- Keeps a drone's 5.5 kg battery down in its bay. A thumb opens it with less than 10 N while the other hand lifts the pack; it must close by itself.
- Datum: x aft from the pack's middle, z up from the bay's underside, mm.
- Fixing: two M4 bolts through the bay's floor at x = 78, 7 either side of the centre line.
- To be held: a ledge on the battery's head, top at z = 90, rear edge at x = 88. A raised part of the head begins at x = 74.
- The bay has two cheeks with 28.6 between them, and a 4 mm stop pin across at x = 102.5, z = 58.
- Jolts lift the pack with up to 54 N.
- Wet, muddy, many openings a day.
- 1,500 a year.

One bent strip can be spring, hook and thumb tab at once, with no pivot to clog with mud. Hard 301 stainless springs back and does not rust.

The strip is 0.8 mm thick and 26 mm wide, which leaves 1.3 mm to each cheek. Its hook laps the ledge by 9.6 mm with 0.5 mm of height to spare. Pushed at the tab, 111 mm up, the hook moves at least 1.56 mm per newton, so little more than 6 N is needed at most to free the pack. Stress at the foot is then no more than about 250 MPa.

If someone pulls harder, the strip meets the pin at no more than about 12 N and 480 MPa, still elastic.

A 54 N jolt bears at the ledge's edge, only 3.5 mm from the strip's middle. It leans the hook back by some 4 mm of its lap.

Above the hook a ramp of about 45 degrees lets the descending battery push the latch aside. Laser cutting and forming need no blanking die.

CAD program (OpenSCAD, mm):

```openscad
// Battery latch.

$fn = 96;

eps = 0.01;
CLEAR = 4.5;  // ISO 273 clearance hole for M4

LATCH_SCREWS = [[78, 7], [78, -7]];  // one latch at the tail, clear of the pack's way; its x runs aft
LATCH_T = 0.8;
LATCH_W = 26;
LATCH_BEND = 3.2;
STRIP_CORNER = 3;
LATCH = [[71, -0.4], [91.5, -0.4], [91.5, 90.9], [74, 90.9], [93, 111], [105, 111]];  // middle line, from the bay's underside: foot, hook, ramp, thumb tab

function heading(a, b) = atan2(b.y - a.y, b.x - a.x);
function left(h) = [-sin(h), cos(h)];

// Arc around corner p between a and b: radius r on the middle line, shifted left by o.
function bend(a, p, b, r, o) =
    let (
        h = heading(a, p),
        k = heading(p, b) - h,
        turn = k > 180 ? k - 360 : k < -180 ? k + 360 : k,
        s = sign(turn),
        c = p - r * tan(abs(turn) / 2) * [cos(h), sin(h)] + s * r * left(h),
        n = ceil($fn * abs(turn) / 360)
    )
    [for (i = [0:n]) c - (s * r - o) * left(h + turn * i / n)];

// One face of the sheet, at distance o to the left of its middle line.
function face(line, r, o) =
    let (n = len(line) - 1)
    [
        line[0] + o * left(heading(line[0], line[1])),
        for (i = [1:n - 1]) each bend(line[i - 1], line[i], line[i + 1], r, o),
        line[n] + o * left(heading(line[n - 1], line[n]))
    ];

function reversed(v) = [for (i = [len(v) - 1:-1:0]) v[i]];

// Upright holes, d across, from z0 down to z1.
module posts(spots, d, z0, z1) {
    for (p = spots)
        translate([p.x, p.y, z1 - eps])
            cylinder(d = d, h = z0 - z1 + 2 * eps);
}

// Sheet of thickness t along a middle line in the XZ plane, bent with inside radius r.
// Both ends lie flat, so their corners are rounded in plan.
module bent_strip(line, t, r, width) {
    first = line[0];
    last = line[len(line) - 1];
    intersection() {
        rotate([90, 0, 0])
            linear_extrude(height = width + 2 * eps, center = true)
                polygon(concat(
                    face(line, r + t / 2, t / 2),
                    reversed(face(line, r + t / 2, -t / 2))
                ));
        linear_extrude(height = 2 * (last.y + t), center = true)
            offset(r = STRIP_CORNER)
                offset(delta = -STRIP_CORNER)
                    translate([first.x, -width / 2])
                        square([last.x - first.x, width]);
    }
}

difference() {
    bent_strip(LATCH, LATCH_T, LATCH_BEND, LATCH_W);
    posts(LATCH_SCREWS, CLEAR, 0, -LATCH_T);
}
```
